Two AAA cells lie side by side in a remote's battery box, pointing opposite ways. At one end a single contact must join them in series: 200,000 a year, carrying 60 mA.

Heights are from the remote's back. The cells' axes are at 7 mm, 5.45 mm each side of the middle. One cell's plus pole bears on the contact directly. On the other side a Ø4 coil spring is soldered to it for the minus pole. The springs push with 3 to 4 N.

The contact stands against the box's end wall. It slides in from the open back toward the roof at 12.5 mm, between two plastic ribs 19.7 mm apart that begin at 3.7 mm. Lips keep it within 0.45 mm of the wall. It must stay put when cells are changed.

Flat strip does the whole job, because the wall behind it takes the springs' push. I stamp it from 0.3 mm DC01 steel, which slides into the 0.45 mm gap, and nickel plate it for contact and solder.

The plate is 10.8 mm high, from 1.7 mm up to the roof, and 19.1 mm wide, so it covers both cell axes with room for the spring's foot.

Two barbs on each edge bring the width to 19.9 mm, 0.2 mm more than the gap between the ribs. Each barb rises gently on the side that enters first and drops steeply behind. The plate slides in easily and bites when something pulls it back. No screw or glue is needed.

A 1.5 mm hole in the middle, between the two contact points, is the pilot that locates the strip in the die.

The part in CadQuery (millimetres):

```python
"""Cell bridge."""

import cadquery as cq

BOX_W = 21.8
BOX_ROOF = 12.5
CELL_Z = 7
STRIP, CONTACT_W, CONTACT_Z, TAG_HOLE = 0.3, 9, (1.7, BOX_ROOF), 1.5
BARB = 0.4
BARB_Z = (5, 8.5)


def contact_edge(wide):
    """One edge of a contact plate with its two barbs, as (across, height)."""
    tip, root = wide / 2, wide / 2 - BARB
    return [(root, CONTACT_Z[0]), *[corner for z in BARB_Z for corner in ((root, z - BARB), (tip, z), (tip, z + 0.8), (root, z + 2.4))], (root, CONTACT_Z[1])]


wide = CONTACT_W + BOX_W / 2

plate = (
    cq.Workplane("YZ")
    .polyline([*contact_edge(wide), *[(-y, z) for y, z in contact_edge(wide)[::-1]]])
    .close()
    .moveTo(0, CELL_Z)
    .circle(TAG_HOLE / 2)
    .extrude(STRIP)
    .faces("<Z or >Z")
    .edges("|X")
    .fillet(0.5)
)

result = plate
```
